Small free-running wheels and side rollers stand on the outside of a cast aluminium tub. Batteries fill the inside, so no axle can run through. Please design the fixed axle that each one turns on; a tractor takes four, which makes 800 a year.

Datum is the machined seat on the tub: a 28 mm spot face with a tapped M10 hole at its centre. Two sealed 15 × 35 × 11 bearings belong at 27.5 to 38.5 mm and 48.5 to 59.5 mm from it, with a loose spacer between their inner rings. The inner rings' shoulders are 21.4 mm across. A 25 mm washer under an M10 bolt head closes the outer end at 59.5 mm.

Reckon with 540 N across the axle, 55.5 mm out, when a kerb is hit. Road splash and salt reach it.

An M10 bolt alone would see about 560 N/mm² at the tub and would leave the bearings loose, so I put a sleeve round it. The bolt squeezes washer, inner rings, spacer and sleeve against the tub as one stack.

The foot is 27.8 mm across and 8 mm thick: it drops into the spot face, which centres it. A 20 mm collar carries on to 27.5 mm and touches only the first bearing's inner ring. From there the sleeve is 14.98 mm, so the bearings slide on by hand. It ends at 59 mm, half a millimetre short of the outer bearing's face, so the washer clamps the rings and not the sleeve.

The bore is 10.5 mm. At the collar the kerb load gives 540 N × 28 mm = 15 N m, about 60 N/mm² without counting the bolt. Free-cutting 11SMnPb30 is strong enough and turns quickly from bar. Zinc plating deals with the splash.

The model, in FreeCAD:

```python
"""Stub axle. A sleeve; its bolt clamps both inner rings, their spacer and the sleeve's foot to the tub."""

import FreeCAD as App
import Part
from FreeCAD import Vector

STUB_D = 15
STUB_BORE = 10.5
STUB_FOOT_L = 8
STUB_SHOULDER, STUB_GAP = 208, 10  # from the tractor's middle to the inner bearing, and the gap to the outer one
BEARINGS = {6001: (12, 28, 8, 17.1), 6004: (20, 42, 12, 27), 6005: (25, 47, 12, 32), 6202: (15, 35, 11, 21.4)}
SLIP = 0.04
SEAT_Y = 180.5  # from the tractor's middle to the tub's seat, which is z = 0 here


def steps(*rows, edge=0.5):
    """A solid turned piece from rows (diameter, from, to), with both ends chamfered."""
    cylinders = [Part.makeCylinder(d / 2, b - a, Vector(0, 0, a)) for d, a, b in rows]
    solid = cylinders[0].multiFuse(cylinders[1:]).removeSplitter()
    ends = (rows[0][1], rows[-1][2])
    rims = [e for e in solid.Edges if any(abs(e.CenterOfMass.z - z) < 1e-4 for z in ends)]
    return solid.makeChamfer(edge, rims)


STUB_SEAT_D = 28
STUB_END = STUB_SHOULDER + 2 * BEARINGS[6202][2] + STUB_GAP
STUB_L = STUB_END - 0.5 - SEAT_Y

collar = STUB_SHOULDER - SEAT_Y
stub = steps((STUB_SEAT_D - 0.2, 0, STUB_FOOT_L), (20, STUB_FOOT_L, collar), (STUB_D - SLIP / 2, collar, STUB_L))
stub = stub.cut(Part.makeCylinder(STUB_BORE / 2, STUB_L + 2, Vector(0, 0, -1)))

result = stub
Part.show(result)
```
